A tension spring pulls the belt tightener's arm in our snow blower. We need the piece on the arm that its hook hangs on, 300 a year.

The arm is a 6 mm steel plate with a 12.2 mm hole for it. Taking the plate's front face as zero, the spring's line of pull lies at 9 mm, parallel to the plate. The spring draws up to 355 N in work. Its wire is 3.5 mm thick and the hook is 18 mm wide inside.

The arm swings through 17 degrees and shakes with the engine, and the hook must neither walk off nor rub on the plate. Whoever changes the belts unhooks the spring by hand tool.

The load is small: 355 N acts 9 mm from the weld at the plate's front face, about 3.2 N m, which a 12 mm pin carries at 19 MPa and a weld 2 mm deep round it at about 15; the 9 mm core of its groove sees about 10. So the hook's seat decides the shape, not strength.

A groove 3.9 mm wide and 1.5 mm deep is centred at 9 mm. It fits the 3.5 mm wire with 0.2 mm each side, keeps the hook 1 mm off the plate and still lets it roll as the arm swings. Beyond the groove stand 3 mm of full diameter and a 1 mm chamfer. The 18 mm hook passes over that easily when it is lifted, but not by shaking.

The stud is 15 mm long, turned from 12 mm bright mild steel bar and parted off. Its first 6 mm fill the hole in the arm, where it is welded round its front end, flush with the plate. The rear side stays free of weld: only 1 mm of stud stands there between plate and groove, and a fillet would run into the hook's seat.

The part in CadQuery (millimetres):

```python
"""Spring stud. It is welded into the arm, whose front face is z = 0."""

import cadquery as cq

LUG_T = 6
JOCKEY_X = 456
SPRING_X = 462
SPRING_WIRE = 3.5
SPRING_GROOVE = 1.5
SPRING_PIN_D = 12


def turned(*profile):
    """A round piece about z from its half section (radius, z)."""
    return cq.Workplane("XZ").polyline(profile).close().revolve(360, (0, 0), (0, 1))


def hook_groove(diameter, z):
    """The outline of the groove that a spring's hook lies in."""
    r, half = diameter / 2, SPRING_WIRE / 2 + 0.2
    return [(r, z - half), (r - SPRING_GROOVE, z - half), (r - SPRING_GROOVE, z + half), (r, z + half)]


ARM_FACE = JOCKEY_X - LUG_T / 2

r, groove = SPRING_PIN_D / 2, SPRING_X - ARM_FACE

result = turned((0, 0), (r, 0), *hook_groove(SPRING_PIN_D, groove), (r, groove + 5), (r - 1, groove + 6), (0, groove + 6))
```
